Design the second leaf of a five-leaf spring that two wheels of a delivery robot share. The pack is clamped in the middle on a rocking saddle, and each end carries one wheel.

Take the pack's centre, on top of the main leaf, as datum. As it lies under the empty robot, the main leaf is 36 mm wide and flat for 24 mm to each side. It then bends down by 29.1 degrees, with a radius of 17.2 mm on its upper face, and runs on straight. The wheel carrier touches it from below, 123 mm along that straight, and must touch no other leaf. Two M5 screws, 18 mm apart across the width, go through all leaves. The clamp plate reaches 12 mm to each side.

Load at full bump: about 330 N at each end, square to the leg, 141 mm from the plate's edge. Rain and salt. 300 a year.

This leaf backs the main leaf almost to the point where the wheel bears, without touching the carrier itself. Its two legs are therefore 115 mm long and end 8 mm short of the contact at 123 mm. Both are equal, because the saddle shares the load between the wheels.

It copies the main leaf's upper face: flat in the middle, then a 17.2 mm radius and a straight leg at 29.1 degrees. The section is 36 x 1.2 mm. With five such leaves sharing equally, the clamp's edge sees 6 × 330 × 141 / (5 × 36 × 1.2²) = 1,080 MPa, which needs hardened spring steel. One thick leaf would be stressed far more for the same travel.

The blank is laser cut, rolled a little further than it sits, then hardened and tempered. Its long edges are broken by 0.3 mm against fatigue cracks. The two 5.5 mm holes sit under the clamp, clear of the most loaded section at its edge.

Blackening would hardly protect the leaf against rain and salt, and at this stress rust pits would start cracks. The leaf therefore gets a zinc flake coat of about 10 µm, put on blasted steel after tempering, with no acid pickling or electroplating, which can make hardened steel brittle. Both faces are blasted alike, because blasting one side would bend so thin a leaf. The coat wears where the leaves rub, but the zinc beside a small bare spot still protects it. The designer of the other four leaves is asked for the same coat, as they are stressed alike and their bare steel would use up this leaf's zinc.

The part in CadQuery (millimetres):

```python
"""Bogie second leaf. Z = 0 is the underside of the main leaf, 1.2 mm below the brief's datum."""

import math
import cadquery as cq

WHEEL_R = 100
ARM_L = 140
ARM_DIP = 24
SADDLE_TOP = 25
LEAF_W, LEAF_T, LEAF_FLAT, LEAF_R, LEAF_PITCH, LEAF_EDGE = 36, 1.2, 24, 16, 18, 0.3
LEAF_LEGS = (136, 115, 85, 45, 40)
BOSS_R = 23
CLEAR = {3: 3.4, 4: 4.5, 5: 5.5, 6: 6.6, 8: 9}
SIDES = (1, -1)


def sin(a):
    return math.sin(math.radians(a))


def cos(a):
    return math.cos(math.radians(a))


PIVOT_Z, ARM_REACH = WHEEL_R + ARM_L * sin(ARM_DIP), ARM_L * cos(ARM_DIP)
LEAF_SPAN = (ARM_REACH - LEAF_FLAT, PIVOT_Z + SADDLE_TOP - LEAF_R - WHEEL_R)
LEAF_SLOPE = math.degrees(math.atan2(LEAF_SPAN[1], LEAF_SPAN[0]) - math.asin((BOSS_R - LEAF_R) / math.hypot(*LEAF_SPAN)))


def on_leaf(leg, rise, side=1):
    r = LEAF_R + rise
    x = LEAF_FLAT + r * sin(LEAF_SLOPE) + leg * cos(LEAF_SLOPE)
    return side * x, r * cos(LEAF_SLOPE) - LEAF_R - leg * sin(LEAF_SLOPE)


def make_leaf(layer):
    """A leaf as it lies under the empty robot: two legs on a bogie"""
    low, top = layer * LEAF_T, (layer + 1) * LEAF_T
    leg = LEAF_LEGS[layer]
    return (
        cq.Workplane("XZ")
        .moveTo(*on_leaf(leg, low, -1))
        .lineTo(*on_leaf(0, low, -1))
        .tangentArcPoint((-LEAF_FLAT, low), relative=False)
        .lineTo(LEAF_FLAT, low)
        .tangentArcPoint(on_leaf(0, low), relative=False)
        .lineTo(*on_leaf(leg, low))
        .lineTo(*on_leaf(leg, top))
        .lineTo(*on_leaf(0, top))
        .tangentArcPoint((LEAF_FLAT, top), relative=False)
        .lineTo(-LEAF_FLAT, top)
        .tangentArcPoint(on_leaf(0, top, -1), relative=False)
        .lineTo(*on_leaf(leg, top, -1))
        .close()
        .extrude(LEAF_W / 2, both=True)
        .faces("<Y or >Y")
        .edges()
        .chamfer(LEAF_EDGE)
        .faces(">Z")
        .workplane(origin=(0, 0, 0))
        .pushPoints([(0, s * LEAF_PITCH / 2) for s in SIDES])
        .hole(CLEAR[5])
    )


# The zinc flake coat, about 0.01 mm thick, is not drawn
result = make_leaf(1)
```
